One on each side of a tracked cleaning robot, this part joins a track to the body. Positions are given ahead of the drive axle / above the glass, in mm. A fixed drive spindle centres by a 40 mm pilot at 0/57, with four M5 screws on a 60 mm circle; the idler's 16 mm spigot slides from 380 to 405 at 57; M8 roller axles sit at 125 and 277/28.5. M6 points are the body's spacers at 201/34 and 342/84, a rear bar at −56.5/58 and 78, a front block at 461 and 483/74, and a handle bracket at 159 and 279/80. A small bracket has M4 points at −77/65 and 94, with a 10 mm lead hole between them. A rope fall pulls 1.55 kN rearward at the rear bar. A 40 mm step must pass under both ends, outdoors and wet; 600 are needed a year.

All the axles have to lie true to each other, so I want every bore cut in one profile. A laser does that in 6 mm 6061-T6 plate, and only four holes are tapped afterwards: two M6 for the handle bracket and two M4 for the small one. Every hole goes through, so the same plate serves left and right.

The plate is 592 × 89 mm. Between the wheels its lower edge runs 16 mm above the glass, low enough to leave 8 mm of metal under the roller holes. Beyond the wheels it rises to 46 mm, which clears the step. The idler's slot is 16.3 mm wide. The rope's pull reaches the plate through two M6 screws, 775 N each: 775 / (6 × 6) = 22 MPa of bearing stress. Three rounded windows take out about 0.18 kg where nothing is mounted.

CAD program (OpenSCAD, mm):

```openscad
// Side plate. In side view: its x is the robot's y, which points forward and starts 205 ahead of the drive axle; its y is the robot's z, the height above the glass.

$fn = 96;

HANDLE_Y = 14;
BRACKET_SCREWS = [60, 80];
BUTTON_Y = -282;
BUTTON_ZS = [94, 65];
PLATE_T = 6;
PLATE_Y = [-300, 292];
PLATE_Z = [16, 105];
PLATE_CHIN = 46;
PLATE_TAIL = 10;
PLATE_KEEL = 27;  // how far past each axle it begins to rise
PLATE_RISE = 48;  // and reaches its chin
PLATE_WINDOWS = [[-114, 69, 104, 48], [14, 71, 92, 44], [104, 62, 36, 56]];  // y, z, length and height
SPACERS = [[-4, 34], [137, 84]];
CORNER_SCREWS = [256, 278];
CORNER_SCREW_Z = 74;
TIE_AT = [-261.5, 68];
TIE_SCREWS = 20;
BELT_BACK = 2;
BELT_TOOTH = [5.3, 3.5, 2.5];
TREAD_T = 5;
WHEEL_D = 100;
WHEEL_Z = WHEEL_D / 2 + BELT_BACK + TREAD_T;
DRIVE_Y = -205;
IDLER_Y = 195;
SPINDLE_PILOT = 40;
IDLER_SPIGOT = 16;
IDLER_TRAVEL = [-20, 5];
ROLLER_D = 38;
ROLLER_YS = [-80, 72];
ROLLER_Z = TREAD_T + BELT_BACK + BELT_TOOTH[2] + ROLLER_D / 2;
MOTOR_PCD = 60;
LEAD_Z = (BUTTON_ZS[0] + BUTTON_ZS[1]) / 2;  // the buttons' leads pass bracket and side plate between the bracket's screws
LEAD_GROMMET = [7.2, 10, 13];  // bore, hole and flange
CLEAR = [[3, 3.4], [4, 4.5], [5, 5.5], [6, 6.6], [8, 9]];  // screw size, clearance hole
SIDES = [-1, 1];

function clear(size) = lookup(size, CLEAR);

function ring_of(diameter, count, start = 0) =
    [for (k = [0 : count - 1]) let (a = start + 360 * k / count) diameter / 2 * [cos(a), sin(a)]];

function unit(v) = v / norm(v);

// The arc of radius r that rounds corner p between its neighbours a and b.
function corner_arc(a, p, b, r) =
    let (
        u = unit(a - p),
        v = unit(b - p),
        half = acos(u * v) / 2,
        centre = p + unit(u + v) * r / sin(half),
        from = p + u * r / tan(half) - centre,
        start = atan2(from[1], from[0]),
        turn = sign(u[1] * v[0] - u[0] * v[1]) * (180 - 2 * half),
        steps = ceil(abs(turn) * $fn / 360)
    )
    [for (i = [0 : steps]) centre + r * [cos(start + turn * i / steps), sin(start + turn * i / steps)]];

// A face through corners [x, y, radius].
module outline(corners) {
    n = len(corners);
    xy = [for (c = corners) [c[0], c[1]]];
    polygon([for (i = [0 : n - 1])
        each corner_arc(xy[(i + n - 1) % n], xy[i], xy[(i + 1) % n], corners[i][2])]);
}

module rounded_rectangle(length, height, r) {
    offset(r = r) square([length - 2 * r, height - 2 * r], center = true);
}

module holes(d, spots) {
    for (spot = spots) translate(spot) circle(d = d);
}

MOTOR_HOLES = ring_of(MOTOR_PCD, 4, 45);
TIE_HOLES = [for (end = SIDES) [TIE_AT[0], TIE_AT[1] + end * TIE_SCREWS / 2]];
WING_SCREWS = [for (z = BUTTON_ZS) [BUTTON_Y, z]];

rear = PLATE_Y[0];
front = PLATE_Y[1];
low = PLATE_Z[0];
top = PLATE_Z[1];

linear_extrude(height = PLATE_T)
    difference() {
        outline([
            [rear, top, 6],
            [rear, PLATE_CHIN + PLATE_TAIL, 6],
            [rear + PLATE_TAIL, PLATE_CHIN, 6],
            [DRIVE_Y - PLATE_RISE, PLATE_CHIN, 10],
            [DRIVE_Y - PLATE_KEEL, low, 20],
            [IDLER_Y + PLATE_KEEL, low, 20],
            [IDLER_Y + PLATE_RISE, PLATE_CHIN, 10],
            [front, PLATE_CHIN, 6],
            [front, top, 2]
        ]);

        for (w = PLATE_WINDOWS)
            translate([w[0], w[1]]) rounded_rectangle(w[2], w[3], 10);

        // idler's slot
        hull() holes(IDLER_SPIGOT + 0.3, [for (t = IDLER_TRAVEL) [IDLER_Y + t, WHEEL_Z]]);

        holes(SPINDLE_PILOT + 0.3, [[DRIVE_Y, WHEEL_Z]]);
        holes(clear(5), [for (p = MOTOR_HOLES) [DRIVE_Y, WHEEL_Z] + p]);
        holes(clear(8), [for (y = ROLLER_YS) [y, ROLLER_Z]]);
        holes(clear(6), concat(SPACERS, TIE_HOLES, [for (y = CORNER_SCREWS) [y, CORNER_SCREW_Z]]));
        holes(6, [for (end = SIDES) [HANDLE_Y + end * BRACKET_SCREWS[0], BRACKET_SCREWS[1]]]);
        holes(4, WING_SCREWS);
        holes(LEAD_GROMMET[1], [[BUTTON_Y, LEAD_Z]]);
    }
```
